In a servo's greased gear train this pinion takes its torque from an aluminium wheel fixed on it and drives the next one, turning on a fixed 2 mm hardened pin at about 830 rpm. From the lower thrust face, the fixed wheel's web lies at 0.15 to 1.55 mm, the driven wheel (35 teeth, module 0.4, shifted in by 0.4 module, on an axis 9.0 mm away) at 2.65 to 5.35 mm, and the upper thrust face at 5.65 mm. A blocked arm puts 0.2 N·m through it; 60,000 a year, put together by hand without shims.

A centre distance of 9.0 mm at module 0.4 means 45 teeth in all, so this pinion has 10, shifted out by 0.4 module. The blocked arm loads them with 0.2 / 0.002 = 100 N over 2.7 mm of face. That calls for steel: 42CrMo4 bar sold hardened and tempered, turned, reamed and hobbed with no heat treatment afterwards.

The teeth run the whole length, but over the first 1.45 mm they are topped to 4.5 mm. This end presses into a socket of the same form in the wheel, so the teeth themselves are the key. The full 5.1 mm teeth above make the shoulder that the web seats against.

The body is 5.45 mm long, which leaves 0.1 mm at each thrust face without shims. The 2.03 mm bore allows for slight closing when the wheel is pressed on, and 0.6 mm of steel remains between it and the tooth roots.

CAD program (build123d, mm):

```python
"""Second pinion. The lower thrust face lies at z = 4.15, and z runs up from it toward the upper one."""

from math import acos, cos, pi, radians, sin, tan
from build123d import *

STAGES = [(0.3, 8, 43), (0.3, 11, 49), (0.4, 10, 35), (0.5, 10, 33)]  # no hob is finer than module 0.3
SHIFT, PRESSURE_ANGLE = 0.4, 20  # pinions are shifted out, wheels in
PINION_BACKLASH = 0.01
GEAR_BORE = {1: 2.03, 2: 2.03, 3: 2.02}  # pressing on a wheel closes them by 0.006 at most; the third is closer, as its play shows most at the arm
WHEEL_Z = {1: (-0.9, 0.1), 2: (0.5, 1.9), 3: (6.8, 9.5), 4: (2.3, 6.3)}  # toothed rims; 4 is the output gear
PINION_Z = {0: (-1.9, 0.1), 1: (-0.95, 2.2), 2: (4.25, 9.7), 3: (2.3, 9.5)}  # 0 is the motor's
MOTOR_PINION_D = 3.15  # topped, so that its eight teeth don't run to a point
HAT_WEB = (4.3, 5.7)
STUB_Z = {1: (PINION_Z[1][0], WHEEL_Z[1][1]), 2: (PINION_Z[2][0], HAT_WEB[1]), 3: (WHEEL_Z[3][0], PINION_Z[3][1])}
STUB_D = {1: 3.7, 2: 4.5, 3: 5.7}  # topped teeth key each pinion in its wheel, which a shoulder and a thrust face shut in
LEAD_IN = 0.15
MOTOR_PINION_BORE = 1.19
UP = (0, 0, 1)


def level(z):
    return Plane.XY.offset(z)


def polar(r, angle):
    return r * cos(angle), r * sin(angle)


def tip_d(module, teeth, shift):
    return module * (teeth + 2 + 2 * shift)


def tooth_flank(module, teeth, shift, r0, r1, thinner, count=5):
    """(radius, angle from the tooth's middle) along an involute flank."""
    alpha, pitch_r = radians(PRESSURE_ANGLE), module * teeth / 2
    base_r = pitch_r * cos(alpha)
    half = (module * (pi / 2 + 2 * shift * tan(alpha)) - thinner) / (2 * pitch_r) + tan(alpha) - alpha
    radii = [r0 + (r1 - r0) * k / (count - 1) for k in range(count)]
    rolls = [acos(min(base_r / r, 1)) for r in radii]
    return [(r, half - tan(a) + a) for r, a in zip(radii, rolls)]


def tooth_gaps(module, teeth, shift, backlash, root_fillet=0):
    """The gaps between involute teeth, the first tooth on +x."""
    root_r, rim_r, middle = module * (teeth / 2 - 1.25 + shift), tip_d(module, teeth, shift) / 2 + 0.1 * module, pi / teeth
    start_r = max(root_r, module * teeth / 2 * cos(radians(PRESSURE_ANGLE)))
    flank = tooth_flank(module, teeth, shift, start_r, rim_r, backlash)
    left, right = [polar(r, a) for r, a in flank], [polar(r, 2 * middle - a) for r, a in flank]
    feet = polar(root_r, flank[0][1]), polar(root_r, 2 * middle - flank[0][1])
    with BuildSketch() as gap:
        with BuildLine():
            Spline(left)
            Spline(right)
            Polyline(left[-1], polar(rim_r + module, middle), right[-1])
            ThreePointArc(feet[0], polar(root_r, middle), feet[1])
            if start_r > root_r:
                Line(feet[0], left[0])
                Line(feet[1], right[0])
        make_face()
        if root_fillet:
            fillet(gap.vertices().sort_by_distance((0, 0, 0))[:2], root_fillet)
    return Sketch([place * gap.face() for place in PolarLocations(0, teeth).local_locations])


def half_section(points):
    """A turned piece's section from (diameter, z) points."""
    with BuildSketch(Plane.XZ) as section:
        with BuildLine():
            Polyline([(d / 2, z) for d, z in points], close=True)
        make_face()
    return section.sketch


def pinion_blank(n):
    """(diameter, z) round the turned section of pinion n."""
    module, teeth, _ = STAGES[n]
    (z0, z1), tip = PINION_Z[n], tip_d(module, teeth, SHIFT)
    if n == 0:
        return [(MOTOR_PINION_BORE, z0), (MOTOR_PINION_D, z0), (MOTOR_PINION_D, z1 - LEAD_IN), (MOTOR_PINION_D - 2 * LEAD_IN, z1), (MOTOR_PINION_BORE, z1)]
    stub, (s0, s1), bore = STUB_D[n], STUB_Z[n], GEAR_BORE[n]
    if s0 == z0:
        return [(bore, z0), (stub - 2 * LEAD_IN, z0), (stub, z0 + LEAD_IN), (stub, s1), (tip, s1), (tip, z1), (bore, z1)]
    return [(bore, z0), (tip, z0), (tip, s0), (stub, s0), (stub, z1 - LEAD_IN), (stub - 2 * LEAD_IN, z1), (bore, z1)]


n = 2

module, teeth, _ = STAGES[n]
with BuildPart() as gear:
    revolve(half_section(pinion_blank(n)), Axis.Z)
    extrude(level(PINION_Z[n][0]) * tooth_gaps(module, teeth, SHIFT, PINION_BACKLASH), PINION_Z[n][1] - PINION_Z[n][0], dir=UP, mode=Mode.SUBTRACT)

result = gear.part
```
